The front of a chemical cabinet is 1300 mm wide, but the shop's table takes sheet only up to 1250. This part is the left end of that front. Measure x from the cabinet's left side and z from the floor.

- It runs from x = 0 to the seam at 142 and from z = 90 to 2000, flush with the rest, 15 mm PP. Left wall and roof, also 15 mm PP, meet its inner face.
- A flush door leaf, 8 mm thick, has its left edge at x = 32, its ends at z = 436 and 1826, and corners of radius 35. It needs 2 mm of gap and a seat for a gasket 8 wide, squeezed to 2.
- Three hinges carry the leaf, about 10 kg. Their M5 screws are at x = 11, 12 mm above and below z = 601, 1131 and 1661.
- The sump floor's edge, z = 170 to 185 and from x = 12 to beyond the seam, stands 3 mm into the inner face.
- Acid fumes inside; spilt liquid up to z = 450.
- 20 a year.

Fumes, spills and a welded joint to the rest of the front call for PP, here the flame-retardant grade, routed from 15 mm sheet.

The doorway leaves a C: an upright 46 mm wide, with arms 188 mm high at the top and 360 mm at the bottom. Only these arms meet the seam, so most of the 1910 mm height needs no weld there.

The door's rebate is 10 mm deep: 8 for the pane and 2 for the squeezed gasket. It leaves a ledge 5 mm thick and 16 mm wide, which is the 2 mm gap and a lap of 14 for the gasket.

The six hinge holes are tapped 12.5 mm deep from outside. The 2.5 mm left behind them keeps fumes from the screws.

A groove in the inner face, 3 mm deep and 15.4 wide, places the sump floor for welding. It is cut first, then the sheet is turned for rebate, holes and outline.

CAD program (build123d, mm):

```python
"""Front stile. It lies flat: x is as in the brief, y is the height above the floor, and z runs from the inner face (0) to the outer (15)."""

from build123d import *

CUT = Mode.SUBTRACT


def mid(pair):
    return (pair[0] + pair[1]) / 2


def span(pair):
    return pair[1] - pair[0]


def about(centre, size):
    return centre - size / 2, centre + size / 2


def grown(pair, by):
    return pair[0] - by, pair[1] + by


def row(count, pitch, centre=0):
    return [centre + (k - (count - 1) / 2) * pitch for k in range(count)]


WIDTH, DEPTH, HEIGHT, SKIRT = 1300, 900, 2000, 90
WALL = 15
THIN = 10
WALL_THREAD = (2.5, WALL)  # a blind M5 hole from the outer face of a wall
HOUSING, HOUSING_PLAY = 3, 0.4  # floors, inner walls and brackets stand so deep in grooves before they are welded
INNER_X = (WALL, WIDTH - WALL)
INNER_Y = (WALL, DEPTH - WALL)
FRAME = 40
FRAME_Z = (130, 170)
FRAME_GAP = 6
FRAME_X = grown(INNER_X, -FRAME_GAP)
SEAM_X = 142  # the front is two sheets; their weld runs on under the doors
PARTITION_X = (800, 815)
BAY_X = (WALL, PARTITION_X[0])
FILL_X, FILL_WALL_Y = (PARTITION_X[1], INNER_X[1]), (440, 455)
FILL_Y = (WALL, FILL_WALL_Y[0])
HOUSED_X, HOUSED_Y, HOUSED_BAY_X, HOUSED_FILL_X, HOUSED_FILL_Y = (grown(pair, HOUSING) for pair in (INNER_X, INNER_Y, BAY_X, FILL_X, FILL_Y))
RECESS_X = (890, FRAME_X[1] - FRAME - FRAME_GAP - THIN)
LEDGE_X = RECESS_X[0] + THIN
SUMP_FLOOR_Z = (FRAME_Z[1], FRAME_Z[1] + WALL)  # the tongue that stands in the walls
PANE, DOOR_GAP, LAP, DOOR_R = 8, 2, 14, 35
GASKET = 2
DRUM_DOOR_X, DRUM_DOOR_Z = (32, 786), (436, 1826)
DRUM_HINGES = row(3, 530)
HINGE_SCREW = 20
HINGE_PITCH = 24


def pad(xs, ys, zs, r=0, mode=Mode.ADD, plane=Plane.XY):
    """A rectangle with corner radius r, extruded through zs."""
    with BuildSketch(plane.offset(zs[0])) as outline:
        with Locations((mid(xs), mid(ys))):
            RectangleRounded(span(xs), span(ys), r) if r else Rectangle(span(xs), span(ys))
    extrude(outline.sketch, span(zs), dir=plane.z_dir, mode=mode)


def discs(d, points, zs, mode=Mode.ADD, plane=Plane.XY):
    with BuildSketch(plane.offset(zs[0])) as circles:
        with Locations(*points):
            Circle(d / 2)
    extrude(circles.sketch, span(zs), dir=plane.z_dir, mode=mode)


def holes(d, points, zs, plane=Plane.XY):
    discs(d, points, zs, CUT, plane)


def slots(length, width, points, zs, turn=0, plane=Plane.XY):
    with BuildSketch(plane.offset(zs[0])) as outlines:
        with Locations(*points):
            SlotOverall(length, width, rotation=turn)
    extrude(outlines.sketch, span(zs), dir=plane.z_dir, mode=CUT)


def doorway(us, vs, r):
    """The opening for a flush door in a wall, with its rebate."""
    pad(grown(us, -LAP), grown(vs, -LAP), (0, WALL), r - LAP, CUT)
    pad(grown(us, DOOR_GAP), grown(vs, DOOR_GAP), (WALL - PANE - GASKET, WALL), r + DOOR_GAP, CUT)


def housing(us, vs, face):
    """The groove in one face of a wall that places and carries the edge of another sheet. Its round ends run past that edge."""
    width, length = sorted((span(us) + HOUSING_PLAY, span(vs) + HOUSING_PLAY))
    slots(length + width, width, [(mid(us), mid(vs))], about(face, 2 * HOUSING), 90 * (span(vs) > span(us)))


def front_sheet(xs):
    pad(xs, (SKIRT, HEIGHT), (0, WALL))
    doorway(DRUM_DOOR_X, DRUM_DOOR_Z, DOOR_R)
    housing((HOUSED_X[0], LEDGE_X), SUMP_FLOOR_Z, 0)


def hinge_holes(edge, side, heights, zs, middle=0, d=5):
    """For the hinge leaves on one side of a door's edge: tapped M5 in a wall, clear in a pane."""
    holes(d, [(edge + side * HINGE_SCREW, middle + h + v) for h in heights for v in row(2, HINGE_PITCH)], zs)


with BuildPart() as part:
    front_sheet((0, SEAM_X))
    hinge_holes(DRUM_DOOR_X[0] - DOOR_GAP / 2, -1, DRUM_HINGES, WALL_THREAD, mid(DRUM_DOOR_Z))

result = part.part
```
